A toothed belt pulls the plate drawer of a laboratory reader. This part holds the belt in the drawer's slider and also tells a fixed optical sensor that the drawer is near its inner end.

Sizes are from the line through two M3 threads in the slider, 14 mm apart along the travel, and from the slider's top face:

- The belt is 6 mm wide and centred 7.5 mm to the right. It lies in tooth grooves of 2 mm pitch, and its back stands 0.05 mm above the top face.
- The slider's top face starts 4 mm to the left and is 44 mm long.
- The belt pulls with up to 41 N.
- The sensor's slot is open to the left and runs from 13 to 19.5 mm right. It is 3.5 mm high, with its middle 0.75 mm above the top face. The drawer passes without touching it.
- 1,000 a year, in a chamber at up to 45 °C.

One flat plate can do both jobs, because the sensor's slot is level with the top of the belt. I laser cut it from 1.5 mm stainless steel 304. The sheet is opaque, needs no coating, and lies in the middle of the 3.5 mm slot with 1 mm free above and below.

The plate is 24 mm long and so covers 11 whole belt teeth. They share the pull: 41 / 11 = 3.7 N each. The grooves carry that force, and the plate only has to stop the teeth from climbing out. Since the belt stands 0.05 mm proud, the plate presses on it before it lies flat on the slider.

Both screws are on one side of the belt, which leaves the other side free for the wing. It reaches 18 mm from the screw line: 5 mm into the slot, and 1.5 mm short of its end. The holes are 3.4 mm, and the corners are rounded to 1.5 mm.

CAD program (build123d, mm):

```python
"""Belt clamp. The line through the screws is at x = 84, with y = 0 midway between them; the slider's top face is z = 0."""

from build123d import *

def span(size, middle=0):
    return middle - size / 2, middle + size / 2


THIN = 1.5
M3 = 3.4
EAR_X = (80, 96.5)
CLAMP_X = 84
FLAG_X = 102
CLAMP_L = 24
CLAMP_SCREWS = (-7, 7)
UP = (0, 0, 1)
CUT, LOW = Mode.SUBTRACT, (Align.CENTER, Align.CENTER, Align.MIN)


def aim(place, way):
    """A place whose z axis points the given way."""
    return Plane(place, z_dir=way).location


def bore(places, way, d, depth, mode=CUT):
    """Round holes, or pegs, that start at places and run the given way."""
    with Locations(*[aim(p, way) for p in places]):
        Cylinder(d / 2, depth, align=LOW, mode=mode)


def pad(plane, u, v, radius, depth, taper=0, mode=Mode.ADD):
    """A rounded rectangle between limits on a plane, extruded; it narrows by taper, to either side of the plane."""
    with BuildPart(mode=Mode.PRIVATE) as prism:
        with BuildSketch() as shape:
            Rectangle(abs(u[1] - u[0]), abs(v[1] - v[0]))
            if radius:
                fillet(shape.vertices(), radius)
        extrude(amount=abs(depth), taper=taper)
    add(plane * Pos(sum(u) / 2, sum(v) / 2) * Rot(180 * (depth < 0), 0, 0) * prism.part, mode=mode)


with BuildPart() as clamp:
    pad(Plane.XY, (EAR_X[0] - 1, FLAG_X), span(CLAMP_L), 1.5, THIN)
    bore([(CLAMP_X, y, 0) for y in CLAMP_SCREWS], UP, M3, THIN)

result = clamp.part
```
